- First gear of a small drive, on the motor's shaft.
- Motor shaft: 3 mm, with a flat 1 mm from its axis over the last 5 mm; the flat ends in a square shoulder.
- Distances run from the shaft's end, toward the motor.
- It drives a wheel of 64 teeth, module 0.4, pressure angle 20°, profile shift −0.3, at 16 mm centres. The wheel lies between 0.5 and 4.5 mm. Ratio 4:1.
- 4,800 rpm both ways; 0.10 Nm rated, 0.14 Nm peak.
- The motor goes in with this gear already on it, through a 14 mm opening.
- Greased for life in a closed chamber.
- 3,000 a year.

The ratio sets 16 teeth. That is below the 17 at which 20° teeth start to be undercut, so a shift of +0.3 thickens the roots; it matches the wheel's −0.3 and keeps the centres at 16 mm.

Tooth force is small, 0.14 / 0.0032 = 44 N, but this gear makes the most turns. I hob it from 16MnCr5 and case-harden it against wear. At 5 mm long it overlaps the wheel by 0.5 mm on each side.

A press fit would push on the motor's bearings. The bore is therefore 3.03 mm with a matching flat, broached before hardening, and leaves 0.015 mm all round for retaining compound. The flat carries the torque.  Both mouths are coned to 3.4 mm. Between bore and tooth roots 1.3 mm of steel remains.

The model, in build123d:

```python
"""Motor pinion. The shaft's end is at Z = 25.3, and Z runs toward the motor."""

from math import acos, cos, degrees, pi, radians, sin, tan
from build123d import *

LEAD_IN = 0.3
STAGES = {1: (0.4, 16, 64, 0.3), 2: (0.5, 17, 51, 0.4), 3: (0.6, 17, 40, 0.4), 4: (0.8, 20, 34, 0)}  # module, pinion, wheel, shift
PRESSURE_ANGLE, BACKLASH = 20, 0.03  # each gear's teeth are thinner by this
PINION_Z = {1: (25.3, 30.3), 2: (12.6, 25.8), 3: (17, 24.8), 4: (23.7, 31.4)}
WHEEL_Z = {1: (25.8, 29.8), 2: (13, 17), 3: (19.2, 23.7), 4: (24.7, 31.7)}  # gears that overlap pass each other at 1 mm
WHEEL_BORE = {1: 7, 2: 8.5, 3: 12, 4: 18}
PINION_MOUTH = 3.4
PIN_D = {1: 3, 2: 4, 3: 4}
PRESS = {1: 0.025, 2: 0.03, 3: 0.035, 4: 0.04}  # largest interference of the wheels: their seats are ground to h6, their bores to H6
RUN = 0.03
SLEEVE_D = {3: 5, 4: 6}
MOTOR_SHAFT = 3
SHAFT_FLAT = 1
SHAFT = (0, 0)


def toward(point, length, angle):
    return (point[0] + length * cos(radians(angle)), point[1] + length * sin(radians(angle)))


def turned(*points):
    """A solid of revolution about Z through (r, z) or (r, z, fillet)."""
    with BuildPart() as part:
        with BuildSketch(Plane.XZ) as section:
            with BuildLine():
                Polyline(*[p[:2] for p in points], close=True)
            make_face()
            for r, z, radius in (p for p in points if len(p) > 2):
                fillet(section.vertices().sort_by_distance((r, z, 0))[0], radius)
        revolve(axis=Axis.Z)
    return part.part


def at_each(points, solid, mode=Mode.ADD):
    with Locations(*points):
        add(solid, mode=mode)


def hole_shape(d, mouth, floor, sink=0.0):
    way, edge = (1 if floor > mouth else -1), (sink - d) / 2
    start = [(sink / 2, mouth), (d / 2, mouth + way * edge)] if sink else [(d / 2, mouth)]
    return turned((0, mouth), *start, (d / 2, floor), (0, floor))


def holes(points, d, mouth, floor, sink=0.0):
    """Machined holes; sink is the diameter of a 90 degree countersink or lead-in."""
    at_each(points, hole_shape(d, mouth, floor, sink), Mode.SUBTRACT)


def tip_diameter(module, teeth, shift):
    return module * (teeth + 2 + 2 * shift)


def gear_face(module, teeth, shift):
    """Involute teeth, the first on +X."""
    alpha, pitch = radians(PRESSURE_ANGLE), module * teeth / 2
    base, tip, root = pitch * cos(alpha), tip_diameter(module, teeth, shift) / 2, pitch - module * (1.25 - shift)
    involute = lambda a: tan(a) - a
    half = (module * (pi / 2 + 2 * shift * tan(alpha)) - BACKLASH) / (2 * pitch) + involute(alpha)
    width = lambda r: degrees(half - involute(acos(min(base / r, 1))))
    start = max(base, root)
    radii = [start + (tip - start) * f for f in (0, 0.1, 0.3, 0.6, 1)]
    edges = []
    for k in range(teeth):
        a = 360 * k / teeth
        up, down = ([toward(SHAFT, r, a + s * width(r)) for r in radii] for s in (-1, 1))
        feet = [toward(SHAFT, root, a + turn) for turn in (-width(start), width(start), 180 / teeth, 360 / teeth - width(start))]
        edges += [Edge.make_spline(up), Edge.make_three_point_arc(up[-1], toward(SHAFT, tip, a), down[-1]), Edge.make_spline(down), Edge.make_three_point_arc(*feet[1:])]
        if start > root:
            edges += [Edge.make_line(feet[0], up[0]), Edge.make_line(down[0], feet[1])]
    face = Face(Wire(edges))
    return face if face.normal_at().Z > 0 else -face


def pinion_teeth(stage):
    module, teeth, _, shift = STAGES[stage]
    return module, teeth, shift


def pinion_bore(stage):
    return MOTOR_SHAFT + RUN if stage == 1 else SLEEVE_D[PIN_D[stage - 1]]


def bore_through(d, z0, z1, edge=LEAD_IN):
    holes([SHAFT], d, z0, z1, d + 2 * edge)
    holes([SHAFT], d, z1, z0, d + 2 * edge)


def flatted(d, flat):
    """The section of the motor's shaft, with its flat toward +X."""
    with BuildSketch() as section:
        Circle(d / 2)
        split(bisect_by=Plane.YZ.offset(flat), keep=Keep.BOTTOM)
    return section.face()


stage = 1

z0, z1 = PINION_Z[stage]
with BuildPart() as gear:
    extrude(gear_face(*pinion_teeth(stage)).moved(Location((0, 0, z0))), amount=z1 - z0)
    if stage > 1:
        r, (w0, w1) = (WHEEL_BORE[stage - 1] + PRESS[stage - 1]) / 2, WHEEL_Z[stage - 1]
        root, end, lead = (w0, w1, -LEAD_IN) if w0 >= z1 else (w1, w0, LEAD_IN)
        add(turned((0, root), (r, root), (r, end + lead), (r - LEAD_IN, end), (0, end)))
        z0, z1 = min(z0, w0), max(z1, w1)
        bore_through(pinion_bore(stage), z0, z1)
    else:
        extrude(flatted(pinion_bore(1), SHAFT_FLAT + RUN / 2).moved(Location((0, 0, z0))), amount=z1 - z0, mode=Mode.SUBTRACT)
        for mouth, way in ((z0, 1), (z1, -1)):
            holes([SHAFT], 2 * SHAFT_FLAT, mouth, mouth + way, PINION_MOUTH)

result = gear.part
```
